Please design the part that limits a door lock's shaft to a quarter turn and keeps it from being drawn out forward. It must suit left- and right-hand doors.

All depths are behind the door's outer face. The shaft has an 8 x 8 mm square with a shoulder at 13.2. The customer's cam seats on your part at 18 and is clamped by an M6 screw, so the clamp force passes through you to the shoulder.

The shaft turns in a zinc boss with a 15 mm bore and a 24 mm outside, ending at 16. Two opposite sectors of its end, 135 degrees each, are cut back to 14.3; their side walls are the stops. The shaft must keep turning freely when the cam is tight. Everything has to pass a cut-out 25 mm wide.

Torque against the stops is 12 N m. We build 20,000 locks a year, with one of these in each.

Three levels and a square hole suit pressing and sintering, so that is the process; resin sealing and zinc plating follow.

A hub of 14.6 mm enters the bore and butts on the shaft's shoulder, so the cam screw clamps steel on steel. The 24.4 mm disc then runs 0.3 mm behind the boss, which is the shaft's end float.

Two lugs, 45 degrees wide, stand in the 135 degree sectors and leave 90 degrees of travel. They overlap the stop walls by 1.35 mm in depth and about 3.2 mm in radius. At 12 N m each carries 12 / (2 x 0.0104) = 580 N, about 134 MPa on the zinc.

The hole is 8.1 mm square. Refitted a quarter turn on, the washer reverses the direction of travel, so one part serves both hands of door.

The part in OpenSCAD (millimetres):

```openscad
// Stop washer.

$fn = 96;

SIDES = [1, -1];
TURN = 90;
STOP_ANGLE = 67.5;
STOP_Z = -14.3;  // the boss is cut down this far each way for the washer's two lugs
JOURNAL_Z = -13.2;
SQUARE = 8;
WASHER_D = 24.4;
WASHER_Z = -16.3;
CAM_SEAT_Z = -18;
HUB_D = 14.6;
WASHER_LUG_R = 8.8;
KEY_PLAY = 0.1;
HOLE_FILLET = 0.4;
eps = 0.01;

function polar(r, a) = [r * cos(a), r * sin(a)];

module washer_lug(s) {
    a0 = -STOP_ANGLE;
    a1 = STOP_ANGLE - TURN;
    step = 360 / $fn;
    r_in = s * WASHER_LUG_R;
    r_out = s * WASHER_D / 2;
    translate([0, 0, CAM_SEAT_Z])
        linear_extrude(STOP_Z - 0.35 - CAM_SEAT_Z)
            polygon([
                for (a = [a0 : step : a1]) polar(r_out, a),
                for (a = [a1 : -step : a0]) polar(r_in, a)
            ]);
}

module washer_hole() {
    translate([0, 0, CAM_SEAT_Z - eps])
        linear_extrude(JOURNAL_Z - CAM_SEAT_Z + 2 * eps)
            offset(r = HOLE_FILLET)
                square(SQUARE + KEY_PLAY - 2 * HOLE_FILLET, center = true);
}

module washer() {
    difference() {
        union() {
            translate([0, 0, CAM_SEAT_Z]) {
                cylinder(d = WASHER_D, h = WASHER_Z - CAM_SEAT_Z);
                // hub
                cylinder(d = HUB_D, h = JOURNAL_Z - CAM_SEAT_Z);
            }
            for (s = SIDES) washer_lug(s);
        }
        washer_hole();
    }
}

washer();
```
